Design the small wheel that presses a tracked robot's rubber belt to the ground. Measured outward from the hull's side plate, its fixed axle has an 8 mm journal from 31 to 61.2 mm, with a 12 mm neck before it and an end screw with a 12 mm washer after it. The wheel turns on two sealed 608 bearings (8 x 22 x 7). The belt is 75 mm wide, centred 42.5 mm from the plate, and its tooth tips run 29 mm below the axle's centre. Along its middle runs a row of guide lugs, up to 9.4 mm wide, that reach 5.5 mm past the tooth tips. A 40 mm cover disc, 2 mm thick, goes on the outer face with four 2.2 mm tapping screws on a 31 mm circle. Crossing a stair edge, one wheel can carry 150 N, at up to 280 rpm, in grit and rain. The next axle is 77 mm away. We need 480 a year.

Acetal runs quietly on rubber, doesn't rust and turns quickly from rod, which suits 480 a year without a mould. The belt's height fixes the diameter at 58 mm. A width of 49 mm spreads the load on both sides of the lugs.

The lugs run in a groove 10 mm wide and 46 mm across. That leaves 6 mm of depth for their 5.5 mm, and the groove's sides keep the belt on without flanges.

The bearings sit at the two ends of a 30 mm hub, on either side of the belt's centreline, so the load doesn't tip the wheel. Their seats are 0.08 mm tight, since plastic grips less firmly than metal.

The outer face is recessed 6 mm, so that cover, screw heads and axle screw stay behind the rim. The back is dished 13 mm, and a ring-shaped hollow goes on to 31 mm deep. It saves mass and leaves 2.5 mm of wall under the groove.

CAD program (CadQuery, mm):

```python
"""Road wheel. z points outward along the axle; z = 0 is the rim's inner edge, 18 mm out from the hull's side plate."""

import cadquery as cq

PRESS_ACETAL = 0.08  # the interference of a bearing ring whose load runs round it; shoulders, not the fit, hold it along its axis
LEAD = 0.5  # lead-in chamfer
WHEEL_GROOVE = 10
ROAD_D, ROAD_W, ROAD_DISH_D, ROAD_DISH, ROAD_BACK_DISH = 58, 49, 51, 6, 13
CAP_CIRCLE = 31
ROAD_HUB_D = 27
ROAD_RIM_D = 41
ROAD_HOLLOW = 31
ROAD_GROOVE_D = 46
B608 = (8, 22, 7)


def section(*points):
    """Half section of a turned piece, from (diameter, z)."""
    return cq.Workplane("XZ").polyline([(d / 2, z) for d, z in points]).close()


def seat_of(bearing, press):
    """Bore and depth of a bearing's seat."""
    return bearing[1] - press, bearing[2]


CAP_PILOT, CAP_PILOT_DEPTH = 1.7, 7

seat, w = seat_of(B608, PRESS_ACETAL)
face, a, b = ROAD_W - ROAD_DISH, (ROAD_W - WHEEL_GROOVE) / 2, (ROAD_W + WHEEL_GROOVE) / 2

wheel = section(
    (ROAD_DISH_D, 0), (ROAD_D, 0), (ROAD_D, a), (ROAD_GROOVE_D, a), (ROAD_GROOVE_D, b), (ROAD_D, b), (ROAD_D, ROAD_W), (ROAD_DISH_D, ROAD_W),
    (ROAD_DISH_D, face), (seat, face), (seat, face - w), (seat - 3, face - w), (seat - 3, ROAD_BACK_DISH + w), (seat, ROAD_BACK_DISH + w),
    (seat, ROAD_BACK_DISH), (ROAD_DISH_D, ROAD_BACK_DISH),
).revolve(360, (0, 0), (0, 1))

# outer corners of the rim, then the mouths of the bearing seats
wheel = wheel.faces("<Z or >Z").edges(cq.selectors.RadiusNthSelector(-1)).chamfer(1)
wheel = (
    wheel.edges("%CIRCLE")
    .filter(lambda e: abs(e.radius() - seat / 2) < 0.01)
    .filter(lambda e: min(abs(e.Center().z - face), abs(e.Center().z - ROAD_BACK_DISH)) < 0.01)
    .chamfer(LEAD)
)

hollow = cq.Workplane("XY").circle(ROAD_RIM_D / 2).circle(ROAD_HUB_D / 2).extrude(ROAD_HOLLOW)
pilots = (
    cq.Workplane("XY", origin=(0, 0, face))
    .polarArray(CAP_CIRCLE / 2, 45, 360, 4)
    .circle(CAP_PILOT / 2)
    .extrude(-CAP_PILOT_DEPTH)
)

result = wheel.cut(hollow).cut(pilots)
```
